At the top of a vertical axis, this part joins a servo motor to a ball screw and takes the screw's thrust. Distances run along the screw from the lower bearing face.

- Base plate: 32 mm behind the screw's axis; the part is fixed to it and located on it
- Bearings: two, 8 x 22 x 7 mm, side by side. A retainer with a 2.5 mm spigot presses on them, held by four M4 screws on a 38 mm circle; the spigot goes 2 mm into the bore, and the flange stands 0.5 mm clear of the part
- Coupling: 32 mm across, from 33 to 66 mm; it takes 16 mm of the motor's shaft
- Motor: 60 mm flange, 50 mm pilot, four M4 on a 70 mm circle, shaft 30 mm long
- A sheet cover rests on the front, 30 mm before the axis
- Guide rails leave 82 mm of width, but the slider's legs leave only 62 mm: at the top of the stroke they rise 7 mm past the bearing face, one on each side of the part
- Thrust: 360 N steady, 1070 N peak
- The bore lines up with a far bearing within a few hundredths
- 300 a year

Motor pilot and bearings have to share one axis, so I bore both in a single block of 6061-T6. The motor's shaft must end 50 mm from the bearing face, and it is 30 mm long, so its flange sits at 80 mm. That sets the length.

The block is 60 mm wide, like the motor, and clears the slider's legs by 1 mm on each side. A 12 mm floor joins two uprights, 20 mm thick at the bearings and 12 mm at the motor. The 48 mm gap between them leaves room for the coupling and a tool, and for four M5 screws down into the base.

The bearing seat is 16 mm deep: 14 mm of bearings and 2 mm of spigot. An 18 mm bore behind it forms the shoulder that takes upward thrust; downward thrust goes into the retainer and its screws.

Two 4 mm pin holes in the foot set its place. Foot, pin holes and bore are held to ±0.02 mm. Two M4 threads in the front of the bearing upright take the cover. Milling suits the number.

CAD program (FreeCAD, mm):

```python
"""Z housing. z = 0 is the lower bearing face; y runs from the screw's axis away from the base plate, so BACK looks toward the cover and FRONT toward the base."""

import math
import FreeCAD as App
import Part
from FreeCAD import Vector

UP = (0, 0, 1)
DOWN = (0, 0, -1)
FRONT = (0, -1, 0)
BACK = (0, 1, 0)
SIDES, CENTRE = (-1, 1), [(0, 0)]


def pair(u, v=0):
    return [(-u, v), (u, v)]


def four(u, v, about=(0, 0)):
    return [(about[0] + a * u, about[1] + b * v) for a in SIDES for b in SIDES]


def square_on(circle):
    """Four holes at 45 degrees on a bolt circle."""
    return four(circle / math.sqrt(8), circle / math.sqrt(8))


PITCH = {3: 0.5, 4: 0.7, 5: 0.8, 6: 1, 8: 1.25, 10: 1.5, 16: 2}
CLEAR = {3: 3.4, 4: 4.5, 5: 5.5, 6: 6.6, 8: 9, 10: 11}
LEAD_IN = 0.5
BEARING_OUTER, BEARING_W = 22, 7
AXIS_H, HOUSING_W, HOUSING_L, HOUSING_FLOOR, UPRIGHTS = 32, 60, 80, 12, (20, 12)
HOUSING_BOLTS, HOUSING_DOWELS = four(23, 16, (0, 44)), pair(23, 44)
SERVO = 60
SERVO_PILOT = 50
SERVO_CIRCLE = 70
RETAINER_CIRCLE = 38
SPIGOT = 2
COUPLING = (32, 33)
COVER_SCREW_X = 8


def spots(way, level, points):
    """Places on the face that looks along way, each with the direction into the part; points are (x, y), (x, z) or (y, z), whichever lie in that face."""
    axis = [abs(c) for c in way].index(1)
    inward = Vector(*way) * -1
    return [(Vector(*p[:axis], level, *p[axis:]), inward) for p in points]


def slab(x, y, z):
    """A box between two values of each coordinate."""
    return Part.makeBox(abs(x[1] - x[0]), abs(y[1] - y[0]), abs(z[1] - z[0]), Vector(min(x), min(y), min(z)))


def span(size, about=0):
    return about - size / 2, about + size / 2


def drill(shape, places, d, depth):
    for point, inward in places:
        shape = shape.cut(Part.makeCylinder(d / 2, depth, point, inward))
    return shape


def tap(shape, places, size, depth):
    """A blind thread, with its core drilled three pitches deeper."""
    shape = drill(shape, places, size, depth)
    return drill(shape, places, round(size - PITCH[size], 1), depth + 3 * PITCH[size])


def bevel(shape, places, d, mouth):
    for point, inward in places:
        shape = shape.cut(Part.makeCone(mouth / 2, d / 2, (mouth - d) / 2, point, inward))
    return shape


def seat(shape, places, d, depth):
    """A reamed or bored hole with its lead-in."""
    shape = drill(shape, places, d, depth)
    return bevel(shape, places, d, d + 2 * LEAD_IN)


cover_screws = True

housing = slab(span(HOUSING_W), (-AXIS_H, SERVO / 2), (0, HOUSING_L))
housing = housing.cut(slab(span(HOUSING_W), (HOUSING_FLOOR - AXIS_H, SERVO / 2), (UPRIGHTS[0], HOUSING_L - UPRIGHTS[1])))
housing = seat(housing, spots(DOWN, 0, CENTRE), BEARING_OUTER, SPIGOT + 2 * BEARING_W)
housing = drill(housing, spots(DOWN, 0, CENTRE), BEARING_OUTER - 4, UPRIGHTS[0])
housing = seat(housing, spots(UP, HOUSING_L, CENTRE), SERVO_PILOT, 4)
housing = drill(housing, spots(UP, HOUSING_L, CENTRE), COUPLING[0] + 6, UPRIGHTS[1])
housing = tap(housing, spots(DOWN, 0, square_on(RETAINER_CIRCLE)), 4, 10)
housing = tap(housing, spots(UP, HOUSING_L, square_on(SERVO_CIRCLE)), 4, UPRIGHTS[1])
housing = drill(housing, spots(BACK, HOUSING_FLOOR - AXIS_H, HOUSING_BOLTS), CLEAR[5], HOUSING_FLOOR)
housing = seat(housing, spots(FRONT, -AXIS_H, HOUSING_DOWELS), 4, HOUSING_FLOOR)
if cover_screws:
    housing = tap(housing, spots(BACK, SERVO / 2, pair(COVER_SCREW_X, UPRIGHTS[0] / 2)), 4, 8)

result = housing.removeSplitter()
Part.show(result)
```
